This is the body of a 2 kW servo motor, between two end shields. Stations run rearward from its front face; the rear face is at 120.
- Hold a stator stack 119.94 in diameter and 60 long, starting at 25, fitted from the rear and bonded in. The bond cures at 130 °C, so that the housing grips the stack at any working heat.
- Take shield spigots 6 long: 118.42 in front, 120.92 behind. Rotor clearance is 0.5, so all three fits must share one axis.
- Four M5 shield screws at each end, at 34.5 and 58 from the axis, repeated every 90 degrees, reaching up to 13 in.
- M8 mounting screws with 13 mm heads pass in from behind on a 145 circle, at the diagonals.
- On top, a 41.5 square gasket centred at 99, four M3 screws round that centre, 25.6 apart across and 12 along, an M4 earth screw at 90.5 and a grommet for a 17 x 10 oval hole, long side across, at 106.5.
- Shed about 165 W in 40 °C air without a fan.
- Stay within a 130 square. 12,000 a year.

Everything but the bore and holes can run straight through, so I extrude it in 6063-T6, which conducts heat well and gives fins at no extra cost.

The mounting screws shape the section. A cross with 84 mm arms round a 129 mm tube leaves 8 mm from screw axis to tube, enough for the 6.5 mm radius of the head. Grooves 3.3 wide at a pitch of 5 cut the arms up to 9.5 deep and leave at least 3 mm of wall round the bore. Over the M5 holes they stay 2.2 deep. The top has only three each side, which keeps a flat strip about 50 wide for the gasket.

The bore grows toward the rear, 118.5, 120 and 121, so one pass in one chucking cuts all three fits. The step at 25 stops the stack, with a small relief so that it seats square. The M5 threads are 15 deep.

The part in FreeCAD (millimetres):

```python
"""Housing. z runs rearward from its front face and y is up; stations named _AT count from the motor's mounting face, FLANGE_T further forward."""

import math
import FreeCAD as App
import Part
from FreeCAD import Vector

FRAME = 130
FLANGE_T = 14
HOUSING_L = 120
LEAD_IN = 0.5
FILLET = 1.5
SHIELD_SCREW = (34.5, 58)
FRONT_REGISTER_D = 118.5
REGISTER_D = 121
ARM_W, TUBE_D = 84, 129
FIN_PITCH, GROOVE_W, OUTER_GROOVE = 5, 3.3, 37
TOP_GROOVES, SIDE_GROOVES = 3, 6
GROOVE_ROOT_D, GROOVE_DEEPEST, GROOVE_AT_SCREW = 127, 9.5, 2.2
FLUTES, FLUTE_W, FLUTE_DEPTH = (54, 58, 62), 2.4, 0.8
FIN_ROUND, GROOVE_ROUND = 0.4, 0.8
REGISTER_L = 6.5
SEAT_RELIEF = (1.5, 0.4)  # width and depth at the stator's shoulder
SHIELD_TAP_DEPTH = 15
LEAD_HOLE, LEAD_HOLE_AT, EARTH_AT = (17, 10), 120.5, 104.5  # the motor's leads pass through the grommet, plug and all
STATOR_D = 120
STACK_AT = 39
PEDESTAL_AT = 113
PEDESTAL_SCREWS = (25.6, 12)
PITCH = {3: 0.5, 4: 0.7, 5: 0.8, 6: 1.0}


def tan(angle):
    return math.tan(math.radians(angle))


def polar(r, angle):
    return r * math.cos(math.radians(angle)), r * math.sin(math.radians(angle))


def turned(point, angle):
    c, s = polar(1, angle)
    return point[0] * c - point[1] * s, point[0] * s + point[1] * c


def pinwheel(point):
    return [turned(point, 90 * k) for k in range(4)]


def corners(w, h):
    return [(w / 2, h / 2), (-w / 2, h / 2), (-w / 2, -h / 2), (w / 2, -h / 2)]


def drill_depth(d, thread_l):
    """Full-diameter depth of the hole under a blind thread."""
    return thread_l + 3 * PITCH[d]


def line(a, b):
    return Part.LineSegment(a, b).toShape()


def arc(a, b, c):
    return Part.Arc(a, b, c).toShape()


def revolved(points):
    """A solid of revolution about z from the (r, z) points of its half section."""
    section = [Vector(r, 0, z) for r, z in points]
    return Part.Face(Part.makePolygon(section + section[:1])).revolve(Vector(0, 0, 0), Vector(0, 0, 1), 360)


def blind_thread(d, thread_l):
    """A blind tapped hole that runs from the origin toward -z."""
    core, floor = (d - PITCH[d]) / 2, drill_depth(d, thread_l)
    return revolved([(0, 0), (d / 2, 0), (d / 2, -thread_l), (core, -thread_l), (core, -floor), (0, -floor - core * tan(20))])


def groove_depth(place):
    """Grooves reach down to a circle, but stay shallow over the screw at the +x end of each arm."""
    if abs(place - SHIELD_SCREW[0]) < FIN_PITCH:
        return GROOVE_AT_SCREW
    return min(FRAME / 2 - math.sqrt((GROOVE_ROOT_D / 2) ** 2 - (abs(place) - GROOVE_W / 2) ** 2), GROOVE_DEEPEST)


def square_path(points):
    """Edges of an open path with square corners, through (point, corner radius) pairs."""
    edges, start = [], points[0][0]
    for (before, _), (p, r), (after, _) in zip(points, points[1:], points[2:]):
        if r:
            u, v = (before - p).normalize(), (after - p).normalize()
            edges.append(line(start, p + u * r))
            edges.append(arc(p + u * r, p + (u + v) * (r * (1 - math.sqrt(0.5))), p + v * r))
            start = p + v * r
        else:
            edges.append(line(start, p))
            start = p
    edges.append(line(start, points[-1][0]))
    return edges


def arm_edges(angle, count):
    """Outline of one arm, count grooves each side, and of the tube up to the next arm, counterclockwise."""
    def at(x, y):
        return Vector(*turned((x, y), angle), 0)

    half, top = ARM_W / 2, FRAME / 2

    # fillet between the arm's side and the tube
    reach = TUBE_D / 2 + FILLET
    cx = half + FILLET
    cy = math.sqrt(reach ** 2 - cx ** 2)
    tube_x, tube_y = cx * TUBE_D / 2 / reach, cy * TUBE_D / 2 / reach
    toward = Vector(-1 - cx / reach, -cy / reach, 0).normalize() * FILLET
    mid_x, mid_y = cx + toward.x, cy + toward.y

    side = [(half, cy, 0)]
    for y in FLUTES:
        low, high = y - FLUTE_W / 2, y + FLUTE_W / 2
        side += [(half, low, 0), (half - FLUTE_DEPTH, low, FIN_ROUND), (half - FLUTE_DEPTH, high, FIN_ROUND), (half, high, 0)]
    side.append((half, top, FIN_ROUND))

    points = list(side)
    places = [s * (OUTER_GROOVE - FIN_PITCH * k) for s in (1, -1) for k in range(count)]
    for x in sorted(places, reverse=True):
        right, left, root = x + GROOVE_W / 2, x - GROOVE_W / 2, top - groove_depth(x)
        points += [(right, top, FIN_ROUND), (right, root, GROOVE_ROUND), (left, root, GROOVE_ROUND), (left, top, FIN_ROUND)]
    points += [(-x, y, r) for x, y, r in reversed(side)]

    edges = [arc(at(tube_x, tube_y), at(mid_x, mid_y), at(half, cy))]
    edges += square_path([(at(x, y), r) for x, y, r in points])
    edges.append(arc(at(-half, cy), at(-mid_x, mid_y), at(-tube_x, tube_y)))
    edges.append(arc(at(-tube_x, tube_y), at(*polar(TUBE_D / 2, 135)), at(-tube_y, tube_x)))
    return edges


def housing_profile():
    """Three grooves each side of the top strip, six each side on the flanks and underneath."""
    arms = ((0, TOP_GROOVES), (90, SIDE_GROOVES), (180, SIDE_GROOVES), (270, SIDE_GROOVES))
    return Part.Face(Part.Wire([edge for angle, count in arms for edge in arm_edges(angle, count)]))


def housing_top_holes():
    """(x, z, thread) of the tapped holes in the top."""
    return [(x, PEDESTAL_AT - FLANGE_T + z, 3) for x, z in corners(*PEDESTAL_SCREWS)] + [(0, EARTH_AT - FLANGE_T, 4)]


def lead_slot():
    """The slot for the leads, from the top down into the bore."""
    w, h = LEAD_HOLE
    y, z, r = FRAME / 2, LEAD_HOLE_AT - FLANGE_T, h / 2
    c = w / 2 - r
    a, b = Vector(-c, y, z - r), Vector(c, y, z - r)
    d, e = Vector(c, y, z + r), Vector(-c, y, z + r)
    wire = Part.Wire([line(a, b), arc(b, Vector(w / 2, y, z), d), line(d, e), arc(e, Vector(-w / 2, y, z), a)])
    return Part.Face(wire).extrude(Vector(0, -FRAME / 4, 0))


front, register, stop, seat, (wide, deep) = FRONT_REGISTER_D / 2, REGISTER_D / 2, STACK_AT - FLANGE_T, STATOR_D / 2, SEAT_RELIEF
housing = housing_profile().extrude(Vector(0, 0, HOUSING_L))

# one stepped bore: front register, stator seat, rear register; the stator goes in from the rear, up to the shoulder
housing = housing.cut(revolved([
    (0, 0), (front + LEAD_IN, 0), (front, 1), (front, stop), (seat + deep, stop), (seat + deep, stop + wide), (seat, stop + wide),
    (seat, HOUSING_L - REGISTER_L - 1), (register, HOUSING_L - REGISTER_L), (register, HOUSING_L - 1), (register + LEAD_IN, HOUSING_L),
    (0, HOUSING_L)]))

holes = []
shield_thread = blind_thread(5, SHIELD_TAP_DEPTH)
for z, flip in ((0, 180), (HOUSING_L, 0)):
    for x, y in pinwheel(SHIELD_SCREW):
        place = App.Placement(Vector(x, y, z), App.Rotation(Vector(1, 0, 0), flip))
        holes.append(shield_thread.transformed(place.toMatrix()))
for x, z, d in housing_top_holes():
    holes.append(Part.makeCylinder(d / 2, FRAME / 4, Vector(x, FRAME / 2, z), Vector(0, -1, 0)))
holes.append(lead_slot())

result = housing.cut(holes)
Part.show(result)
```
